- Pivot for a hand-operated latch lever that holds a trolley in a trailer. The lever must swing freely although its screw is fully tightened.
- Lever: plate, nominally 10 mm thick, actually 9.5 to 10.9 mm with its coating; pivot hole 20 mm.
- A fixed boss of 25 mm diameter lies on one side and a cover plate on the other. An M10 screw runs through the cover plate and the lever into a tapped hole in the boss, and clamps with about 20 kN.
- Nearby parts can be made to suit the length.
- Slow swings of 106°, by hand or foot, near damp floors.
- Two per trailer, five trailers per train: 300 a year.

The sleeve has to carry the clamping force past the lever, so it must be longer than the thickest plate. At 11.5 mm it leaves 0.6 mm of end play on a 10.9 mm lever and 2 mm on a 9.5 mm one. The latch never binds, and the plate needs no machining on its faces.

The outside is 19.9 mm, a loose running fit in the 20 mm hole for slow hand movement. The bore is 11 mm, to clear the M10 screw.

I turn it from S355 bar and zinc plate it. The outer edges have 0.5 mm chamfers, which help it into the lever. That leaves about 185 mm² of end face, so 20 kN presses with 108 MPa, well under the steel's yield.

The model, in build123d:

```python
"""Latch sleeve. The pivot's screw clamps it between boss and cover plate."""

from build123d import *

LATCH_BORE, LATCH_SLEEVE = 20, 11.5  # the lever turns on a sleeve of that length, with 0.6 to 2 of end play over the plate's tolerance
CLEARANCE = {3: 3.4, 4: 4.5, 5: 5.5, 6: 6.6, 8: 9, 10: 11, 12: 13}


def half_section(*points):
    """Half section of a round piece in the XZ plane, from corners (r, z) or (r, z, chamfer)."""
    corners = []
    for before, here, after in zip(points[-1:] + points[:-1], points, points[1:] + points[:1]):
        at = Vector(here[:2])
        corners += [at + (Vector(to[:2]) - at).normalized() * here[2] for to in (before, after)] if len(here) > 2 else [at]
    return Plane.XZ * Face(Wire.make_polygon(corners))


outside = LATCH_BORE - 0.1
bore = CLEARANCE[10]
length = LATCH_SLEEVE

with BuildPart() as sleeve:
    revolve(half_section((bore / 2, -length / 2), (outside / 2, -length / 2, 0.5), (outside / 2, length / 2, 0.5), (bore / 2, length / 2)), Axis.Z)

result = sleeve.part
```
